Rear cover of a small drone camera. It must close the case and press the sensor board onto its posts.
- Datum: the camera's tilt axis, z along the line of sight, x up.
- Case: 26 mm square outside, opening 22.4 mm square, rim at z = -5.5.
- Board: 22 mm square, back face at z = -4.5.
- Two tapping screws, 2.2 × 9.5 with 4.2 mm heads, at (8.9, 8.9) and (-8.9, -8.9). They bite from z = -3.3 forward and may reach z = 3.
- A cable socket, 4 × 7.5 mm, centred at x = -7, stands 3.6 mm out from the back of the board; its plug comes from behind.
- Load: screw force only. Splashes and dust.
- 2,000 a year.

The cover has to clamp the board and not just the rim. So its plate stands 0.2 mm off the case, and only a lip and two bosses, 1.2 mm high, touch the board. All the screw force then goes where it is needed. Left open, the gap would be a leak path for water and dust, and so would the 0.3 mm round the socket: splashes would reach the board. A bead of neutral-cure silicone therefore closes both once the screws are tight; it gives off no acid that would corrode the board. Round the socket the bead stays lower than the 0.6 mm that the socket stands out, clear of its mouth. To open the camera again, the bead has to be cut.

ABS is enough for this load. The plate is 1.8 mm thick, which puts the screw tips at z = 2, short of the limit. The lip is 22.1 mm square, 0.15 mm a side inside the case, and locates the cover while the screws go in. Bosses 4.6 mm across surround the 2.4 mm screw holes and keep the plate from bending there.

A 4.6 × 8.1 mm window lets the socket through; it ends 0.6 mm outside, within reach of the plug. All holes run along the mould's opening direction, so it needs no slides.

The part in build123d (millimetres):

```python
"""Camera cover."""

from math import radians, sin, tan
from build123d import *

CASE = 26
CASE_BACK = -5.5
CASE_WALL = 1.8
DRAFT = 1
CASE_FILLET = 0.5
CASE_POST_AT = 8.9
CASE_POST_D = 4.2
SENSOR_BOARD_Z = -4.5
COVER_T, COVER_GAP = 1.8, 0.2  # the cover stands off the rim, so that its screws always clamp the board; silicone seals this gap and the one round the socket
COVER_Z = CASE_BACK - COVER_GAP
SOCKET, SOCKET_AT = (4, 7.5), -7
SIGNS = ((1, 1), (-1, 1), (-1, -1), (1, -1))
CASE_POSTS = [(s * CASE_POST_AT, s * CASE_POST_AT) for s in (1, -1)]


def rounded(corners):
    """A face from corners (x, y, radius)."""
    points = [Vector(x, y) for x, y, _ in corners]
    if sum(a.cross(b).Z for a, b in zip(points, points[1:] + points[:1])) < 0:
        return rounded(corners[::-1])
    edges, ends = [], []
    for k, (point, (_, _, r)) in enumerate(zip(points, corners)):
        back, on = (points[k - 1] - point).normalized(), (points[(k + 1) % len(points)] - point).normalized()
        half = radians(back.get_angle(on)) / 2
        ends.append((point + back * r / tan(half), point + (back + on).normalized() * r * (1 / sin(half) - 1), point + on * r / tan(half)))
    for k, (start, middle, end) in enumerate(ends):
        edges.append(Edge.make_line(ends[k - 1][2], start))
        if corners[k][2]:
            edges.append(Edge.make_three_point_arc(start, middle, end))
    return Face(Wire(edges))


def drafted(size, radius, z0, z1):
    """A square block with round corners that narrows from z0 to z1."""
    lean = abs(z1 - z0) * tan(radians(DRAFT))
    faces = [Pos(0, 0, z) * rounded([(sx * (size / 2 - d), sy * (size / 2 - d), radius - d) for sx, sy in SIGNS]) for z, d in ((z0, 0), (z1, lean))]
    return Solid.make_loft([f.outer_wire() for f in faces], ruled=True)


lid, lip = drafted(CASE, 1.2, COVER_Z, COVER_Z - COVER_T), drafted(CASE - 2 * CASE_WALL - 0.3, 0.8, COVER_Z, SENSOR_BOARD_Z)
with BuildPart() as cover:
    add(lid)
    chamfer(cover.faces().sort_by(Axis.Z)[0].edges(), 0.6)
    add(lip)
    with BuildSketch(Plane.XY.offset(COVER_Z)):
        RectangleRounded(CASE - 2 * CASE_WALL - 2.7, CASE - 2 * CASE_WALL - 2.7, 0.8)
        with Locations(*CASE_POSTS):
            Circle(CASE_POST_D / 2 + 0.2, mode=Mode.SUBTRACT)
    extrude(amount=SENSOR_BOARD_Z - COVER_Z, mode=Mode.SUBTRACT)
    fillet(cover.faces().filter_by(Axis.Z).group_by(Axis.Z)[1].sort_by(SortBy.AREA)[-1].edges(), CASE_FILLET)
    with BuildSketch(Plane.XY.offset(COVER_Z - COVER_T)):
        with Locations((SOCKET_AT, 0)):
            RectangleRounded(SOCKET[0] + 0.6, SOCKET[1] + 0.6, 0.5)
        with Locations(*CASE_POSTS):
            Circle(2.4 / 2)
    extrude(amount=SENSOR_BOARD_Z - COVER_Z + COVER_T, mode=Mode.SUBTRACT)

result = cover.part
```
